A robot joint turns its next link through this flange, which must pass 280 N m in a hard stop and come off without opening the joint. The link has a Ø110 recess, 5 mm deep, whose floor is height 0; from it stand fourteen M4 hexagon screws with 8 mm washers, on Ø99 at 22.5° steps with two opposite places empty, and a radial M2.5 screw at one empty place, 2.5 mm up, fixes the angle. Toward the joint, the reducer's Ø85 output ring lies at height 14.5 with sixteen clear holes on Ø77, and M4 threads behind them from height 24.5, its input needs Ø62.5 of free room from height 12, a plastic cover ring of Ø118 with a 110.4 bore rests at height 6, and a wire-tube hub enters from the link side with a Ø36 × 2 flange, a Ø16 spigot to 7.5 and four M2 screws on Ø28.5; 12,000 are made a year.

The screws already stand in the link, so the flange has to drop over their heads. Fourteen keyholes do this: an 8.5 mm hole passes the washer, and an 8° twist brings the shank into a 4.5 mm slot. The plate round them is 6 mm thick. Behind it the flange narrows to Ø89, which lets a wrench reach the heads from the side.

I turn it from 6061 bar, since pilot, reducer register and hub bore must share one axis, then mill the keyholes and anodise it.

The pilot is 0.08 mm under the recess. The face is relieved by 0.8 mm inside Ø88, so it bears in a ring round the screws. A thin Ø118 lip gives the cover ring its seat and stays 0.2 mm off the link's rim.

Sixteen counterbored screws hold the reducer: at 4 kN each and friction of 0.15, 16 × 4,000 × 0.15 × 0.0385 = 370 N m.

The model, in CadQuery:

```python
"""Large output flange. Its face, which lies on the link's recess floor (height 0), is at z = -75.5 here; z runs toward the joint."""

import math
import cadquery as cq

SHOULDER_OFFSET = 140.5
LEAD_IN = 0.4
PITCH = {2: 0.4, 2.5: 0.45}
CLEARANCE = {4: 4.5}
COUNTERBORE = {4: 7.5}
RECESS = 5
RIM_GAP = 0.2
POSITION_M = 2.5
KEYHOLE_PLATE, FACE_RELIEF = 6, 0.8
HUB_FLANGE = 2
FLANGE_WEB = 7.5

branch = 70
pilot_d, pilot_play, seam_d = 110, 0.08, 118
coupling_m, coupling_pcd, coupling_places, keyhole_d, twist = 4, 99, 16, 8.5, 8
spline_d, cup_d, neck_d, spline_z = 85, 62.5, 89, -61
gear_m, output_pcd, output_screws = 4, 77, 16
tube_d, hub_d, hub_pcd = 12, 36, 28.5
face = branch - RECESS - SHOULDER_OFFSET  # the output flange's face


def polar(r, angle):
    return r * math.cos(math.radians(angle)), r * math.sin(math.radians(angle))


def bolt_circle(pcd, count, start=0):
    return [polar(pcd / 2, start + 360 * k / count) for k in range(count)]


def steps(start, *rows, bore=False):
    """The (r, z) outline of turned steps (diameter, end z), with a lead-in on each open edge."""
    points, way = [], -1 if bore else 1
    for k, (d, end) in enumerate(rows):
        lead_in = LEAD_IN if end - start >= 1 else LEAD_IN / 2
        first, last = (min(lead_in, way * (d - rows[n][0]) / 5) if 0 <= n < len(rows) else lead_in for n in (k - 1, k + 1))
        points += [(d / 2 - way * first, start), (d / 2, start + first)] if first > 0 else [(d / 2, start)]
        points += [(d / 2, end - last), (d / 2 - way * last, end)] if last > 0 else [(d / 2, end)]
        start = end
    return points


def tapped(body, plane, spots, d, depth):
    """Blind tapped holes: the thread's bore, then the deeper core drill."""
    for hole_d, hole_depth in ((d, depth), (d - PITCH[d], depth + 1.6 * PITCH[d])):
        body = body.copyWorkplane(cq.Workplane(plane)).pushPoints(spots).hole(hole_d, hole_depth)
    return body


def coupling_angles():
    """Even steps, with two opposite places left empty; the position screw takes the first."""
    return [360 * k / coupling_places for k in range(coupling_places) if k % (coupling_places // 2)]


# The cover ring bears on the lip behind the pilot; the face is relieved inside the keyholes.
outside = steps(face, (pilot_d - pilot_play, face + RECESS + RIM_GAP), (seam_d, face + KEYHOLE_PLATE), (neck_d, spline_z + 2))
inside = steps(face, (round(coupling_pcd - keyhole_d - 2), face + FACE_RELIEF), (hub_d + 0.5, face + HUB_FLANGE), (tube_d + 4, face + FLANGE_WEB),
               (math.ceil(cup_d), spline_z), (spline_d, spline_z + 2), bore=True)
part = cq.Workplane("XZ").polyline(outside + inside[::-1]).close().revolve(360, (0, 0, 0), (0, 1, 0))

# keyholes
r, half = coupling_pcd / 2, CLEARANCE[coupling_m] / 2
keyhole = (
    cq.Workplane("XY", origin=(0, 0, face))
    .moveTo(r + half, 0)
    .threePointArc(polar(r + half, twist / 2), polar(r + half, twist))
    .lineTo(*polar(r - half, twist))
    .threePointArc(polar(r - half, twist / 2), (r - half, 0))
    .threePointArc((r, -half), (r + half, 0))
    .close()
    .extrude(KEYHOLE_PLATE)
)
keyhole = keyhole.union(
    cq.Workplane("XY", origin=(0, 0, face)).moveTo(*polar(r, twist)).circle(keyhole_d / 2).extrude(KEYHOLE_PLATE)
)
for angle in coupling_angles():
    part = part.cut(keyhole.rotate((0, 0, 0), (0, 0, 1), angle))

# output screws
part = (
    part.copyWorkplane(cq.Workplane(cq.Plane((0, 0, face), (1, 0, 0), (0, 0, -1))))
    .pushPoints(bolt_circle(output_pcd, output_screws, 180 / output_screws))
    .cboreHole(CLEARANCE[gear_m], COUNTERBORE[gear_m], gear_m + 1, spline_z - face)
)

# hub screws
part = tapped(part, cq.Plane((0, 0, face + HUB_FLANGE), (1, 0, 0), (0, 0, -1)), bolt_circle(hub_pcd, 4, 45), 2, 3.7)

# position screw
part = tapped(part, cq.Plane((pilot_d / 2, 0, face + RECESS / 2), (0, 1, 0), (1, 0, 0)), [(0, 0)], POSITION_M, 6)

result = part
```
